Design the arm that links a terminal holder to a load cell in a pull tester. Datum: the horizontal pull line and the holder's vertical axis.

- Pull: 500 N along the line, away from the cell; 1,500 N at a stall.
- The cell's end face stands 81 mm behind the axis. The cell is 19 mm high, with an M8 thread on the pull line, and must not twist.
- Two M6 overload screws, 20 mm above and below the line, come from behind and are anchored in the arm.
- The holder turns on a 10 mm axle, pressed in from below. Its spring washer needs a flat face 19.5 mm below the line.
- A motor lies 39 mm below the line.
- The arm leaves the housing through an opening 19 mm wide, which ends 11.5 mm in front of the axis, and must not touch it. A moving plate comes within 6 mm in front of the axis; it has a notch 20 mm wide for the arm, whose floor stays 13 mm away.
- A display board hangs over the arm. Its lower edge lies 64.4 mm behind the axis and 26.5 mm above the line, and from there it slopes up and back at 47 degrees.
- 300 a year.

The cell lies on the pull line while the holder's support lies below it, so the arm is cranked: an upright post at the cell, and a limb forward to the axle. It is profiled from C45 flat bar, 16 mm wide, which leaves 1.5 mm on each side in the opening, and nickel plated.

The limb is 16.5 mm deep and ends 3 mm above the motor. The pull acts 27.75 mm above its middle, which makes 13.9 N·m. Beside the axle's bore only 6 mm of width is left, or 272 mm³: 51 MPa of bending, and 153 MPa at a stall.

A groove 19.1 mm high and 2 mm deep keeps the cell from twisting, and a close 8.4 mm hole centres its bolt. The upper M6 thread goes right through the post. The lower one is blind, and the 12 mm radius in the crook keeps metal over its drill point.

The model, in OpenSCAD:

```openscad
// Sensor arm. Cranked, so that the cell lies in line with the wire.
// x = 0 is the post's rear face and z = 0 the limb's underside: the pull line lies at z = 36, the axis of the holder (the turret) at x = 83.
// DECK_H, PULL_H, ARM_TOP and ARM_FOOT are heights over the tester's base plate; TURRET_X and POST_X count from its rear wall.

$fn = 96;

PITCH = 1;  // M6, ISO metric coarse
CORE = 5;  // its tap drill
EDGE = 0.3;  // broken edges
MOUTH = 0.5;  // lead-ins of seats
DECK_H = 60;
PULL_H = DECK_H + 22;  // wire and load cell lie on this line
TURRET_X = 219;
AXLE_D = 10;
ARM_T = 16;
ARM_TOP = DECK_H + 2.5;
ARM_FOOT = 46;  // its underside
ARM_NOSE = 10;  // its end past the turret's axis
POST_X = 136;  // the arm's upright
POST_T = 16;
POST_OVER = 27;
HEEL_R = 6;
CROOK_R = 12;
POST_TOP_R = 3;  // leaves 2.8 to the display board
CELL_T = 19;
CELL_GROOVE = 2;
CELL_PLAY = 0.1;
CELL_HOLE = 8.4;  // ISO 273 fine: the M8 bolt centres the arm on the cell
STOP_SPAN = 40;
STOP_SCREW = 6;
STOP_THREAD_L = 15.5;
ARM_REACH = TURRET_X - POST_X;
ARM_DEEP = ARM_TOP - ARM_FOOT;
ARM_LINE = PULL_H - ARM_FOOT;
eps = 0.01;

function arc(x, y, r, from, to, steps = $fn / 4) =
    [for (i = [0 : steps]) let (a = from + (to - from) * i / steps) [x + r * cos(a), y + r * sin(a)]];

// The arm's side view, drawn in by inset all round.
function arm_outline(inset = 0) = concat(
    arc(HEEL_R, HEEL_R, HEEL_R - inset, 180, 270),
    [[ARM_REACH + ARM_NOSE - inset, inset],
     [ARM_REACH + ARM_NOSE - inset, ARM_DEEP - inset]],
    arc(POST_T + CROOK_R, ARM_DEEP + CROOK_R, CROOK_R + inset, 270, 180),
    arc(POST_T - POST_TOP_R, ARM_LINE + POST_OVER - POST_TOP_R, POST_TOP_R - inset, 0, 90),
    [[inset, ARM_LINE + POST_OVER - inset]]
);

// The outline as a plate, with the edges of both its sides chamfered.
module arm_blank() {
    layers = [[-ARM_T / 2, EDGE], [-ARM_T / 2 + EDGE, 0], [ARM_T / 2 - EDGE, 0], [ARM_T / 2, EDGE]];
    n = len(arm_outline());
    rotate([90, 0, 0])
        polyhedron(
            points = [for (l = layers) for (p = arm_outline(l[1])) [p[0], p[1], l[0]]],
            faces = concat(
                [[for (i = [0 : n - 1]) i]],
                [[for (i = [n - 1 : -1 : 0]) 3 * n + i]],
                [for (k = [0 : 2]) for (i = [0 : n - 1]) let (j = (i + 1) % n)
                    [k * n + i, (k + 1) * n + i, (k + 1) * n + j]],
                [for (k = [0 : 2]) for (i = [0 : n - 1]) let (j = (i + 1) % n)
                    [k * n + i, (k + 1) * n + j, k * n + j]]
            ),
            convexity = 4
        );
}

module bore(d, depth) {
    translate([0, 0, -depth])
        cylinder(d = d, h = depth + eps);
}

// A blind hole that ends in the drill's point.
module drilled(d, depth) {
    rotate_extrude()
        polygon([[0, -depth - 0.3 * d], [d / 2, -depth], [d / 2, eps], [0, eps]]);
}

// A blind thread, drilled three pitches deeper.
module tapped(m, depth) {
    bore(m, depth);
    drilled(CORE, depth + 3 * PITCH);
}

// A close bore with a chamfered mouth: H7, unless a bolt goes through it.
module seat(d, depth, lead_in = MOUTH) {
    rotate_extrude()
        polygon([[0, -depth], [d / 2, -depth], [d / 2, -lead_in],
                 [d / 2 + lead_in + eps, eps], [0, eps]]);
}

difference() {
    arm_blank();

    // the cell's groove
    translate([-eps, -ARM_T / 2 - eps, ARM_LINE - (CELL_T + CELL_PLAY) / 2])
        cube([CELL_GROOVE + eps, ARM_T + 2 * eps, CELL_T + CELL_PLAY]);

    translate([POST_T, 0, ARM_LINE])
        rotate([0, 90, 0])
            seat(CELL_HOLE, POST_T + eps);

    translate([0, 0, ARM_LINE + STOP_SPAN / 2])
        rotate([0, -90, 0])
            bore(STOP_SCREW, POST_T + eps);  // M6

    translate([0, 0, ARM_LINE - STOP_SPAN / 2])
        rotate([0, -90, 0])
            tapped(STOP_SCREW, STOP_THREAD_L);

    // the turret's axle
    translate([ARM_REACH, 0, 0])
        rotate([180, 0, 0])
            seat(AXLE_D, ARM_DEEP + eps);
}
```
